A small racing quadcopter needs a cover that holds and shelters its camera and comes off by hand. We need 300 a year. The datum is the centre of the cover's underside, with x to the left, y aft and z up.

Requirements:
- It sits on four fixed M2 studs, 18.0 mm fore, aft, left and right. Their tips, chamfered 0.25 mm, reach z 4 mm and must set the cover's height.
- It holds against a 20 N pull, with no loose fasteners or tools.
- The camera case is 14 x 14 mm and 7 mm deep, or 9 mm with 1 mm edge radii. It has a 10 mm lens facing forward and an M2 x 5 screw in each side. Tilt adjusts from 15 to 40 degrees upward and stays put.
- Propeller discs of 65 mm turn about x ±35.4, y ±35.4 mm. Keep 1 mm clear in plan.
- Height: 33 mm at most. Mass: 5 g at most.
- It may lie in a car at 60 °C.

The studs have to locate the cover, hold it and set its height, so each corner is solid round a stepped socket. A 2.2 mm mouth finds the stud. A 1.8 mm bore, 1.5 mm long, grips thread crests of 1.886 to 1.981 mm, and a conical shoulder lands on the tip. I estimate at least 28 N per corner, to be tested.

PETG grips harder than a flexible filament and keeps its shape at 60 °C. Its grip slackens in that heat, though, so the pull test must follow a day at 60 °C on the studs. At 300 a year, printing avoids a mould. The part prints on its skirt, so the sockets' stretch stays within the layers; grip and shoulder are then drilled to depth.

The camera enters from below between seats 14.2 mm apart, and its screws pull them in to hold the tilt. A 13 x 18 mm opening, set at 40 degrees, clears the lens. The skirt's sides are hollow, which keeps its four corners between the propellers. The swept fin, 27.4 mm up, is the piece most likely to break, because its layers lie across it.

The part in CadQuery (millimetres):

```python
"""Canopy."""

from math import cos, radians, sin, sqrt, tan
import cadquery as cq

PLATE_T = 3
M2_CLEAR_D = 2.2  # ISO 273, fine
WHOOP_PITCH = 25.5  # whoop board pattern, M2, set diamond-wise; its screws carry the canopy
STUD_R = WHOOP_PITCH / sqrt(2)
LEAD_IN = 0.3  # chamfer where a stud enters its socket
SKIRT_GAP = 7  # room for the board and its leads
STATIONS = (0, 0.27, 0.45, 0.55, 0.73, 1)
SKIN = [
    # nose y, z, tail y, z, half-breadths
    (-20.8, 0, 20.8, 0, 1.9, 6.6, 21, 21, 6.6, 1.9),  # foot of the skirt
    (-20.8, 3, 20.8, 3, 1.9, 6.6, 21, 21, 6.6, 1.9),  # top of the rim
    (-20, 5, 20, 5, 1.7, 7.5, 21, 19.5, 7, 2.2),  # corners
    (-13, 8.5, 17, 7, 6.8, 11.6, 13, 13, 10, 3.5),  # waist
    (-14.3, 14.7, 15.5, 9.5, 8.5, 8.7, 9.2, 10.3, 11, 4),  # flat cheeks, and the back of the hood
    (-8.8, 24.3, 14.5, 11.5, 8.4, 8.8, 9.7, 10.2, 9.6, 3.5),
    (-1.6, 24.8, 14, 13.5, 7, 8.3, 8.9, 9, 5.7, 2.3),  # shoulders
    (0.6, 24.7, 14, 16, 2, 3.5, 4, 4, 3, 1.5),  # crown
    (3.7, 24.9, 14.5, 19, 1, 1.4, 1.6, 1.9, 2, 1.3),  # root of the fin
    (9.2, 26.6, 15.4, 21.8, 0.7, 1.3, 1.2, 1.2, 1.2, 1.1),  # fin
    (13.4, 27.4, 15.9, 26.3, 0.5, 0.8, 0.9, 1, 1, 0.6),  # end of the fin
    (14.7, 27.4, 15.5, 27.1, 0.1, 0.3, 0.3, 0.3, 0.3, 0.1),  # tip
]
ROOM = [  # leaves solid corners, a solid fin and a wall of about 1.4, 0.9 at the camera's corners
    (-16, -1, 16, -1, 1.8, 9.1, 15.9, 15.9, 9.1, 1.8),
    (-16, 2.5, 16, 2.5, 1.8, 9.1, 15.9, 15.9, 9.1, 1.8),
    (-16, 6, 16, 5.5, 2, 8.5, 16, 16, 8.5, 2),
    (-12, 9, 15.5, 6.5, 7.1, 10.2, 10.8, 11.2, 8.8, 2.8),
    (-13.2, 15, 13.9, 9.4, 8.1, 7.4, 8.1, 8.9, 9.8, 3.4),
    (-7.6, 23.7, 12.5, 13, 8.6, 7, 8, 8.2, 8.3, 2.6),
    (-1.2, 23.3, 12.6, 13.6, 6.7, 7.9, 8, 7, 4.6, 1.1),
    (-0.5, 23.4, 12.4, 17.1, 3, 3.8, 3, 2.8, 1.9, 1.3),
    (1, 23.2, 8.6, 21.8, 0.5, 1, 1, 1, 1, 0.7),
]
LENS_Y, LENS_Z = -9.7, 17.9
LENS_TILT = 40
LENS_W, LENS_L, LENS_R = 13, 18, 6.4  # a lens of 10 mm clears both lips from 10 to 45 degrees of tilt
LENS_FLARE = 30
LENS_IN, LENS_OUT = 3, 6  # reach of the opening's cut behind and before its plane
PIVOT_Y, PIVOT_Z = -2.1, 13.9  # tilt axis of a nano camera's case, 14 x 14 x 7, or 9 deep with R1 edges
CAMERA_W, CAMERA_PLAY = 14, 0.2  # nano camera: two M2 x 5 screws draw the seats onto its sides and so hold the tilt
SEAT_D, SEAT_H = 4, 3  # a 45 degree cone that runs out in the cheek
MOUTH_D = M2_CLEAR_D
GRIP_D, GRIP_L = 1.8, 1.5  # tight on the crests of any M2-6g thread; a thumb pushes each corner on or off with about 50 N
POINT_ANGLE = 118  # of the drill that cuts grip and shoulder
VENT_D = 1.4  # opens on top of the corner
THREAD_D = 2
SCREW_L = 14  # ends inside the canopy's corner
TIP_CHAMFER = 0.25
ENGAGEMENT = SCREW_L - PLATE_T - SKIRT_GAP  # depth of a stud's tip in its socket
POINT_SLOPE = tan(radians(POINT_ANGLE / 2))
SOCKET_DEPTH = ENGAGEMENT + (THREAD_D / 2 - TIP_CHAMFER) / POINT_SLOPE  # to the drill's point
GRIP_END = SOCKET_DEPTH - GRIP_D / 2 / POINT_SLOPE
GRIP_START = GRIP_END - GRIP_L
STUDS = [(0, -STUD_R), (STUD_R, 0), (0, STUD_R), (-STUD_R, 0)]


def faired(rows):
    """Twice as many rows, drawn toward the smooth curves that the given ones guide; the end rows stay."""
    out = [rows[0]]
    for k, (a, b) in enumerate(zip(rows, rows[1:])):
        if k:
            out.append([(before + 6 * here + after) / 8 for before, here, after in zip(rows[k - 1], a, b)])
        out.append([(u + v) / 2 for u, v in zip(a, b)])
    return out + [rows[-1]]


def closed_spline(frame):
    """The closed uniform cubic B-spline that the points of a frame control."""
    n = len(frame)
    knots = [(frame[i % n] + frame[(i + 1) % n] * 4 + frame[(i + 2) % n]) * (1 / 6) for i in range(n + 1)]
    tangent = (frame[2] - frame[0]) * 0.5
    edge = cq.Edge.makeSpline(
        knots, tangents=[tangent, tangent], parameters=[float(i) for i in range(n + 1)], scale=False
    )
    return cq.Wire.assembleEdges([edge])


def sections(rows):
    """The wires of a table of offsets, for a loft."""
    wires = []
    for nose_y, nose_z, tail_y, tail_z, *breadths in faired(faired(rows)):
        nose = cq.Vector(0, nose_y, nose_z)
        chord = cq.Vector(0, tail_y - nose_y, tail_z - nose_z)
        side = list(zip(breadths, STATIONS))
        frame = [(-b, s) for b, s in reversed(side)] + side
        wires.append(closed_spline([nose + chord * s + cq.Vector(b, 0, 0) for b, s in frame]))
    return wires


lens = cq.Plane(
    origin=(0, LENS_Y, LENS_Z),
    xDir=(1, 0, 0),
    normal=(0, -cos(radians(LENS_TILT)), sin(radians(LENS_TILT))),
)

hollow = cq.Workplane(obj=cq.Solid.makeLoft(sections(ROOM)))
for side in (1, -1):
    seat = cq.Solid.makeCone(
        SEAT_D / 2,
        SEAT_D / 2 + SEAT_H,
        SEAT_H,
        pnt=cq.Vector(side * (CAMERA_W + CAMERA_PLAY) / 2, PIVOT_Y, PIVOT_Z),
        dir=cq.Vector(side, 0, 0),
    )
    hollow = hollow.cut(cq.Workplane(obj=seat))

socket = (
    cq.Workplane("XZ")
    .polyline([
        (0, 0),
        (MOUTH_D / 2 + LEAD_IN, 0),
        (MOUTH_D / 2, LEAD_IN),
        (MOUTH_D / 2, GRIP_START - LEAD_IN),
        (GRIP_D / 2, GRIP_START),
        (GRIP_D / 2, GRIP_END),
        (0, SOCKET_DEPTH),
    ])
    .close()
    .revolve(360, (0, 0), (0, 1))
)

canopy = cq.Workplane(obj=cq.Solid.makeLoft(sections(SKIN))).cut(hollow)

# lens opening
outlines = []
for depth in (-LENS_IN, LENS_OUT):
    flare = depth * tan(radians(LENS_FLARE))
    outline = cq.Sketch().rect(LENS_W + 2 * flare, LENS_L + 2 * flare).vertices().fillet(LENS_R + flare)
    outlines.append(outline.moved(cq.Location(cq.Vector(0, 0, depth))))
canopy = canopy.cut(cq.Workplane(lens).placeSketch(*outlines).loft())

# camera pivot
canopy = canopy.cut(
    cq.Workplane("YZ", origin=(0, PIVOT_Y, PIVOT_Z)).circle(M2_CLEAR_D / 2).extrude(2 * CAMERA_W, both=True)
)

# sockets
for x, y in STUDS:
    canopy = canopy.cut(socket.translate((x, y, 0)))
canopy = canopy.cut(cq.Workplane("XY").pushPoints(STUDS).circle(VENT_D / 2).extrude(2 * STUD_R, both=True))

result = canopy
```
